This is the disposable barrel in which a plunger meters up to 12 µL. The machines ship with 28,800 a year, and refills run to millions.

Datum: the upper rim, which is drawn against a flat plate.

- A plunger with a 1.02 mm seal ring moves 19 mm. At the bottom its nose ends 31 mm down; the nose is a cone 1.2 mm long, from 0.98 to 0.38 mm. A 1.9 mm bulge on it then lies 7 to 7.8 mm down, and narrows to 0.9 mm at 8.8 mm.
- A spring collet enters from above: nose 4.05 mm, reaching 6 mm down, up to 0.6 mm off centre. Its 4.92 mm bead, 4.4 to 4.9 mm down, needs something to pull on.
- Around the barrel is a 7 mm socket, 7 mm deep.
- In the rack it hangs in a 6.3 mm seat around a 5 mm hole, with at most 23.5 mm below the seat.
- It enters 3.6 mm square wells, 11 mm deep.

It touches samples and is used once.

Millions of clean, identical barrels mean injection moulding, here in medical polypropylene.

The bore is the meter: 1 mm wide, so 0.785 x 19 = 14.9 µL. It has no draft, because a taper would change the volume along the stroke and loosen the seal. Only the outside tapers, from 2.25 to 1.9 mm, which keeps the wall between 0.45 and 0.63 mm and fits the smallest well. At the end, a cone down to a 0.4 mm orifice matches the plunger's nose, so little liquid stays behind.

The upper 9 mm widen into a cup of 6 to 6.2 mm. Its shoulder hangs in the rack, with 22 mm below it. The mouth is 5.6 mm, which takes a collet 0.75 mm off centre.

Inside, a ring of 4.8 mm gives the collet's bead its hold, 4.35 mm down. Below it the cup is 5.05 mm, a small undercut that polypropylene can spring over as the core is drawn.

The part in FreeCAD (millimetres):

```python
"""Tip. The orifice lies on z = 0, and the upper rim, the brief's datum, at z = 31."""

import FreeCAD as App
import Part
from FreeCAD import Vector

TIP_L, TIP_BORE, ORIFICE, TIP_CONE, CUP_D, CUP_BORE, CUP_H = 31, 1, 0.4, 1.2, 6.2, 5.05, 9
RING_BORE, RING_DEPTH, MOUTH_D = 4.8, 4.35, 5.6  # the mouth takes a collet that is 0.75 off centre


def turned(*outline):
    """A round piece from its half section, as (diameter, z)."""
    points = [Vector(d / 2, 0, z) for d, z in outline]
    profile = Part.Face(Part.makePolygon(points + points[:1]))
    return profile.revolve(Vector(0, 0, 0), Vector(0, 0, 1), 360)


def tip_outlines():
    """Outside and inside, from the orifice up: cone, barrel, and the cup with its funnel, ring and mouth. The bore meters, so it has no draft."""
    shoulder, ring = TIP_L - CUP_H, TIP_L - RING_DEPTH
    return ([(1, 0), (1.9, TIP_CONE), (2.25, shoulder), (CUP_D - 0.2, shoulder), (CUP_D, TIP_L)],
            [(ORIFICE, 0), (TIP_BORE, TIP_CONE), (TIP_BORE, shoulder - 0.8), (1.3, shoulder + 0.2), (2.1, shoulder + 0.8), (4.6, shoulder + 0.8),
             (CUP_BORE, ring - 1.8), (CUP_BORE, ring - 0.22), (RING_BORE, ring), (5.1, ring + 1.3), (5.2, TIP_L - 0.6), (MOUTH_D, TIP_L)])


outside, inside = tip_outlines()

result = turned(*outside, *inside[::-1])
Part.show(result)
```
